- Sits on a servo motor's shaft and drives the first gear stage of a robot's wrist.
- Datum: the motor's mounting face.
- Shaft: 19 mm, 40 long, with a 6 mm key from 7 to 37 mm.
- Driven wheel: module 2, 75 teeth, 20°, centre distance 112 mm, teeth from 44 to 62 mm. The ratio needed is about 2:1.
- Another wheel with the same teeth, 154 mm across and on the same axis as the driven one, turns between 23 and 41 mm.
- The chamber round the pinion is 106 mm across and ends at 66 mm.
- Torque 28 Nm peak, speed up to 3,830 rpm, in a chamber half filled with oil VG 68.
- It must come off together with the motor, through the 95 mm hole that centres the motor.
- 40 a year.

A centre distance of 112 mm at module 2 means 112 teeth in all, so this gear gets 37.

The driven wheel lies beyond the end of the motor's shaft, behind another wheel that leaves only 35 mm of radius. The pinion therefore has a slim hub, 40 mm across, that passes that wheel with 15 mm to spare and carries the 18 mm tooth ring at its far end. It is 57 mm long, and 35 of them sit on the shaft.

At 28 Nm the teeth push with 28 / 0.037 = 760 N, about 50 MPa at the root. Speed is the harder demand: 14.8 m/s. The gear is turned and hobbed from 16MnCr5, broached, case-hardened and ground, and a gear shop hones its flanks to ISO 1328 grade 5.

An M6 set screw in the hub presses on the key, so the pinion leaves with the motor. On the way out its teeth slide through those of the nearer wheel.

The part in FreeCAD (millimetres):

```python
"""A4 pinion. z = 0 is the hub's end, 5 mm from the motor's mounting face; z points away from the motor."""

import math
import FreeCAD as App
import Part
from FreeCAD import Vector

X = Vector(1, 0, 0)
Z = Vector(0, 0, 1)
SHAFT = 19
KEY_WIDTH, KEY_T2 = 6, 2.8  # DIN 6885-1

ARM_REAR = -195
DRIVER_TEETH = 37
WRIST_MODULE = 2
FACE_W = 18
DRIVER_D = WRIST_MODULE * (DRIVER_TEETH + 2)
MOTOR_PLATE_T = 20
MOTOR_X = ARM_REAR - MOTOR_PLATE_T
A4_WHEEL_X, DRIVER_X = -171, MOTOR_X + 5
DRIVER_L = A4_WHEEL_X + FACE_W - DRIVER_X
HUB_D = 40
EDGE = 0.5


def turned(outline):
    """A solid revolve about z, from an outline of (diameter, place)."""
    points = [Vector(d / 2, 0, z) for d, z in [(0, outline[0][1]), *outline, (0, outline[-1][1])]]
    return Part.Face(Part.makePolygon([*points, points[0]])).revolve(Vector(0, 0, 0), Z, 360)


def involute(module, count, backlash):
    """A gear's outline at a pressure angle of 20 degrees, with a tooth on x."""
    pitch = module * count / 2
    base = pitch * math.cos(math.radians(20))
    root, tip = pitch - 1.25 * module, pitch + module

    def roll(r):
        return math.sqrt(max((r / base) ** 2 - 1, 0)) - math.acos(min(base / r, 1))

    def half(r):
        return math.pi / 2 / count - backlash / 2 / pitch + roll(pitch) - roll(r)

    foot = max(base, root + 0.3 * module)
    flank = [(root, half(foot) + 0.22 * module / root), (foot, half(foot)), (pitch, half(pitch)), (tip, half(tip))]

    def spot(k, side, i):
        r, angle = flank[i][0], 2 * math.pi * k / count + side * flank[i][1]
        return Vector(r * math.cos(angle), r * math.sin(angle), 0)

    edges = []
    for k in range(count):
        up = [spot(k, -1, i) for i in range(4)]
        down = [spot(k, 1, i) for i in (3, 2, 1, 0)]
        edges += [
            Part.LineSegment(up[0], up[1]).toShape(),
            Part.Arc(up[1], up[2], up[3]).toShape(),
            Part.LineSegment(up[3], down[0]).toShape(),
            Part.Arc(down[0], down[1], down[2]).toShape(),
            Part.LineSegment(down[2], down[3]).toShape(),
            Part.LineSegment(down[3], spot((k + 1) % count, -1, 0)).toShape(),
        ]
    return Part.Face(Part.Wire(edges))


def cut_teeth(blank, module, count, start, end):
    backlash = 0.04 * module
    teeth = involute(module, count, backlash).extrude(Vector(0, 0, end - start))
    teeth.translate(Vector(0, 0, start))
    gaps = Part.makeCylinder(module * (count / 2 + 2), end - start, Vector(0, 0, start)).cut(teeth)
    return blank.cut(gaps)


# Blank, with its square outside corners chamfered; its seam lies in a tooth gap
rim = DRIVER_L - FACE_W
blank = turned([
    (HUB_D - 2 * EDGE, 0),
    (HUB_D, EDGE),
    (HUB_D, rim),
    (DRIVER_D - 2 * EDGE, rim),
    (DRIVER_D, rim + EDGE),
    (DRIVER_D, DRIVER_L - EDGE),
    (DRIVER_D - 2 * EDGE, DRIVER_L),
]).rotated(Vector(0, 0, 0), Z, 180)
gear = cut_teeth(blank, WRIST_MODULE, DRIVER_TEETH, rim, DRIVER_L)

# Bore, chamfered at both ends
bore = turned([
    (SHAFT + 2 * EDGE, 0),
    (SHAFT, EDGE),
    (SHAFT, DRIVER_L - EDGE),
    (SHAFT + 2 * EDGE, DRIVER_L),
])
gear = gear.cut(bore)

# Keyway
way = Part.makeBox(SHAFT / 2 + KEY_T2, KEY_WIDTH, DRIVER_L, Vector(0, -KEY_WIDTH / 2, 0))
gear = gear.cut(way)

# M6 set screw, through the hub into the keyway
screw = Part.makeCylinder(6 / 2, 9, Vector(HUB_D / 2 + 1, 0, 9), -X)
gear = gear.cut(screw)

result = gear
Part.show(result)
```
